- Shields a screw drive inside a moving beam from hands and ink drips, as far as the carriage's sweep allows. It comes off for service.
- Datum: middle of the underside of the bar that forms the beam's floor; x along it, z up.
- Bar: 52.6 mm wide, from x −172 to 210. M3 threads in both sides at x −90 and 103, z 4.5.
- A carriage neck 31 mm wide rises through the top. With its nut it sweeps x −167 to 189. Its plate passes above, underside at z 40.
- A bearing block inside reaches z 34.5 and x 206.
- Another cover begins at x −172. A motor stands 32 mm behind the middle, from x −178 to −112.
- Fixed sheets lie 4 mm below the beam.
- Load: touch and wiping only. Solvent drips.
- Quantity: 200 yearly.

Between the bearing block at z 34.5 and the carriage plate at z 40 there is room for a thin roof only. I use 1.2 mm steel sheet: inside at 35.8, outside at 37, which leaves 3 mm under the plate.

It is cut by laser and folded into a top, two long walls and one end wall, 387 × 55 mm. The end wall stands between the long walls with 0.2 mm at each side, so no weld is needed. The left end stays open against the next cover.

The opening is 34 mm wide, 1.5 mm clear of the neck on each side. It runs from the open end to x 200, past the whole sweep.

Inside width equals the bar's 52.6 mm, so the walls must spring apart by the powder's thickness. Four 4 mm holes take the M3 screws. Folding can put a hole 0.3 mm off in height. With 0.07 mm of powder on its wall, a 4 mm hole leaves 0.43 mm round the screw, where 3.4 mm would leave only 0.13 mm. A button head, 5.7 mm across, still covers it.

The model, in CadQuery:

```python
"""Beam cover. Its x starts at the open end, which is x -172 from the datum; y and z are the datum's own."""

import cadquery as cq

BEAM_L = 430
BEAM_W = 55
BEAM_H = 37
COVER_T = 1.2
COVER_R = 1.2
COVER_GAP = 0.2
OPENING_W, OPENING_END = 34, 200
HOUSING_L = 43
HOUSING_X = HOUSING_L - BEAM_L / 2
COVER_SCREW_XS, COVER_SCREW_Z = (-90, 103), 4.5
COVER_HOLE_D = 4  # for M3, with room for powder and brake


def span(x0, x1, y0, y1, z0, z1):
    return cq.Workplane("XY", origin=(x0, y0, z0)).box(x1 - x0, y1 - y0, z1 - z0, centered=False)


def folded_cover(length, y0, y1, height):
    """A top with two long walls and one end wall between them; open at x = 0 and underneath."""
    t, bend = COVER_T, COVER_R + COVER_T
    top = (
        span(0, length - bend, y0, y1, 0, height)
        .edges("|X and >Z").fillet(bend)
        .cut(span(0, length - bend, y0 + t, y1 - t, 0, height - t).edges("|X and >Z").fillet(COVER_R))
    )
    end = (
        span(length - 2 * bend, length, y0 + bend, y1 - bend, 0, height)
        .edges(">X and >Z").fillet(bend)
        .cut(
            span(length - 2 * bend, length - t, y0 + bend, y1 - bend, 0, height - t)
            .edges(">X and >Z").fillet(COVER_R)
        )
    )
    return (
        top.union(end)
        .union(span(0, length, y0, y0 + t, 0, height - bend))
        .union(span(0, length, y1 - t, y1, 0, height - bend))
        .union(span(length - t, length, y0 + t + COVER_GAP, y1 - t - COVER_GAP, 0, height - bend))
    )


cover = folded_cover(BEAM_L - HOUSING_L, -BEAM_W / 2, BEAM_W / 2, BEAM_H)

opening = (
    cq.Workplane("XY", origin=(0, 0, BEAM_H))
    .rect(2 * (OPENING_END - HOUSING_X), OPENING_W)
    .extrude(-COVER_T)
    .edges("|Z").fillet(3)
)

screw_holes = (
    cq.Workplane("XZ")
    .pushPoints([(x - HOUSING_X, COVER_SCREW_Z) for x in COVER_SCREW_XS])
    .circle(COVER_HOLE_D / 2)
    .extrude(BEAM_W, both=True)
)

result = cover.cut(opening).cut(screw_holes)
```
